Two of these hold down the lifting handle of a pool cleaner, one on each side, so 200,000 are needed a year. The datum is the handle's axis in the middle of the bearing. An 18 mm journal turns in a half bearing of the hull below, whose flat top lies at the axis; screws for plastic, 2.9 mm, come up through it 29.3 mm to either side. The handle's leg passes round this part in a window 21 mm wide and swings 55° each way. A sliding lock in the leg has an end frame 13 mm deep. Released, the frame ends 24.5 mm from the axis and must stop the swing at 55°. Pushed in, it comes to 15 mm with the handle upright, and its tooth, 3.2 mm wide and 3 mm long, 7.7 to 10.2 mm left of the middle, must park it there. Lifting pulls 35 N upward; sun and pool water.

35 N spread over a journal is little, so the shape follows from the lock and the swing. The cap is moulded in ASA for the sun, with 2.4 mm walls over a hollow inside.

Its crown is an arc that peaks at 15 mm, where the pushed-in lock comes to rest. The body is 19.8 mm wide, 0.6 mm a side less than the window. The half bearing has a radius of 9.25 mm, which gives the journal 0.25 mm of play to turn freely with sand about.

A keyway in the left side, 3.6 mm wide and 3.5 mm deep, takes the lock's tooth. Material behind it backs the thin wall. Toward each end a rib rises to 8.7 mm: there the corner of the released lock's frame arrives at just 55° of lean. Beyond the ribs, posts 10 mm high take the screws in pilot holes 8 mm deep. No screw shows from above.

The model, in CadQuery:

```python
"""Pivot cap."""

from math import radians, tan
import cadquery as cq

DRAFT = 0.6
PILOT = 2.3
CLEAR = 3.2
PIVOT_Z = 141
JOURNAL_R = 9
PLAY = 0.25
CAP_SCREW_Y = 29.3
CAP_R, CAP_RISE, STOP_Z = 24.5, 15, 149.7
BOLT_X, BOLT_HALF, BOLT_LONG = (-10.2, -7.7), 1.6, 3  # the lock's tooth, which enters a keyway in the cap's left side


def block(x0, x1, y0, y1, z0, z1, draft=DRAFT, inset=0):
    """A rectangle drawn from z0 to z1, narrowing by its draft."""
    lean = abs(z1 - z0) * tan(radians(draft))
    wide, deep = x1 - x0 - 2 * inset, y1 - y0 - 2 * inset
    return (
        cq.Workplane("XY", origin=((x0 + x1) / 2, (y0 + y1) / 2, z0))
        .rect(wide, deep)
        .workplane(offset=z1 - z0)
        .rect(wide - 2 * lean, deep - 2 * lean)
        .loft(ruled=True)
    )


def pin(x, y, d, z0, z1, draft=DRAFT):
    """A round boss or hole, d across at z0, narrowing towards z1."""
    high = z1 - z0
    cone = cq.Solid.makeCone(d / 2, d / 2 - high * tan(radians(draft)), high, cq.Vector(x, y, z0))
    return cq.Workplane(obj=cone)


def pilot(x, y, z0, z1):
    """Pilot hole for a tapping screw, with a lead-in."""
    return pin(x, y, PILOT + 0.1, z0, z1, 0.5).union(pin(x, y, CLEAR, z0, z0 + 0.6, 40))


def cap_body(wall=0):
    body = (
        cq.Workplane("YZ", origin=(-12, 0, CAP_RISE - CAP_R))
        .circle(CAP_R - wall)
        .extrude(24)
        .intersect(block(-9.9, 9.9, -30, 30, -wall / 3, 20, 1.5, wall))
    )
    if not wall:
        body = body.edges().filter(lambda e: e.BoundingBox().zmax > 10).fillet(1.5)
    return body


cap = cap_body()
for side in (-1, 1):
    post = block(-4.6, 4.6, *sorted((side * 25.6, side * 33.2)), 0, 10, 3)
    cap = cap.union(post.edges("not <Z").fillet(1.2))
    cap = cap.union(block(-2, 2, *sorted((side * 17, side * 27)), 0, STOP_Z - PIVOT_Z, 2))
cap = cap.cut(cap_body(2.4))

# the keyway for the lock's tooth, and its backing
cap = cap.union(block(-8.4, BOLT_X[1] + 2.4, -BOLT_HALF - 2, BOLT_HALF + 2, CAP_RISE - 1.6, JOURNAL_R - 1))
keyway = block(-12, BOLT_X[1] + 0.6, -BOLT_HALF - 0.2, BOLT_HALF + 0.2, CAP_RISE - BOLT_LONG - 0.5, CAP_RISE + 1, -1)
cap = cap.cut(keyway)

journal = cq.Workplane("YZ", origin=(-12, 0, 0)).circle(JOURNAL_R + PLAY).extrude(24)
cap = cap.cut(journal)
for y in (-CAP_SCREW_Y, CAP_SCREW_Y):
    cap = cap.cut(pilot(0, y, 0, 8))

result = cap
```
